Behind a freezer, a V-belt runs from a motor pulley, 87 mm across, to a reducer pulley, 167 mm across and 274 mm higher, at up to 1,400 rpm; this part encloses them toward the rear. A flat guard plate lies in front of the belt: from its rear face the shafts reach back 45 mm, and six spacers with M4 threads end at 50 mm. Taking the reducer's shaft as centre, the spacers stand 110 mm to each side, at heights of 88, -62 and -333 mm. Fingers must stay out, a hand leaning with 30 N must not push it onto a shaft, and a mechanic removes it to change the belt. The place is dry and indoors, and 200 are needed yearly.

A shallow tray closes the back and all four sides in one piece. I bend it from 0.8 mm galvanised sheet, which needs no paint in a dry bay. It measures 244 × 445 mm and is 50 mm deep.

Resting on the spacers, its floor stays 5 mm behind the shaft ends, and its edges stop 0.8 mm short of the guard plate, too narrow for a finger. Above the large pulley 16 mm remain, below the small one 27 mm, which lets the motor be lowered to tighten the belt.

With 244 mm between the side flanges, 30 N in the middle bows the floor by about 0.0165 × 30 × 244²/9,400 = 3.1 mm, less than the 5 mm there is. The flanges stiffen its edges. The corners stay open, so nothing is welded. Six 4.5 mm holes match the spacers, and the cover comes off to the rear.

The part in CadQuery (millimetres):

```python
"""Guard cover, drawn lying on its back: x across and y up from the reducer's shaft, z forward from the cover's rear face."""

import math
import cadquery as cq

CLEAR = {3: 3.4, 4: 4.5, 5: 5.5, 6: 6.6, 8: 9, 10: 11}  # clearance holes
GUARD_X = 122
GUARD_Z = (-345, 100)
GUARD_DEEP = 50
GUARD_COVER_T = 0.8
LEFT = (-1, 0, 0)
RIGHT = (1, 0, 0)
FRONT = (0, -1, 0)
BACK = (0, 1, 0)
UP = (0, 0, 1)


def flange(middle, length, out, height, t):
    """A square bend along the flat's edge, centred on middle (on its outer face); the flange stands 2 t further out."""
    plane = cq.Plane(origin=middle, xDir=out, normal=cq.Vector(out).cross(cq.Vector(UP)))
    c = math.sqrt(0.5)
    return (
        cq.Workplane(plane)
        .moveTo(0, 0)
        .threePointArc((2 * t * c, 2 * t * (1 - c)), (2 * t, 2 * t))
        .lineTo(2 * t, height)
        .lineTo(t, height)
        .lineTo(t, 2 * t)
        .threePointArc((t * c, t * (2 - c)), (0, t))
        .close()
        .extrude(length / 2, both=True)
    )


def pan(x0, x1, y0, y1, height, t):
    """A level sheet with four flanges up and open corners."""
    x0, x1, y0, y1 = x0 + 2 * t, x1 - 2 * t, y0 + 2 * t, y1 - 2 * t
    x, y = (x0 + x1) / 2, (y0 + y1) / 2
    body = cq.Workplane("XY").box(x1 - x0, y1 - y0, t, centered=False).translate((x0, y0, 0))
    for edge, out in ((x0, LEFT), (x1, RIGHT)):
        body = body.union(flange((edge, y, 0), y1 - y0 - 2 * t, out, height, t))
    for edge, out in ((y0, FRONT), (y1, BACK)):
        body = body.union(flange((x, edge, 0), x1 - x0 - 2 * t, out, height, t))
    return body


GUARD_SPACERS = [(s * (GUARD_X - 12), z) for z in (-62, GUARD_Z[0] + 12, GUARD_Z[1] - 12) for s in (-1, 1)]

cover = pan(-GUARD_X, GUARD_X, *GUARD_Z, GUARD_DEEP, GUARD_COVER_T)
holes = cq.Workplane("XY").pushPoints(GUARD_SPACERS).circle(CLEAR[4] / 2).extrude(GUARD_COVER_T)

result = cover.cut(holes)
```
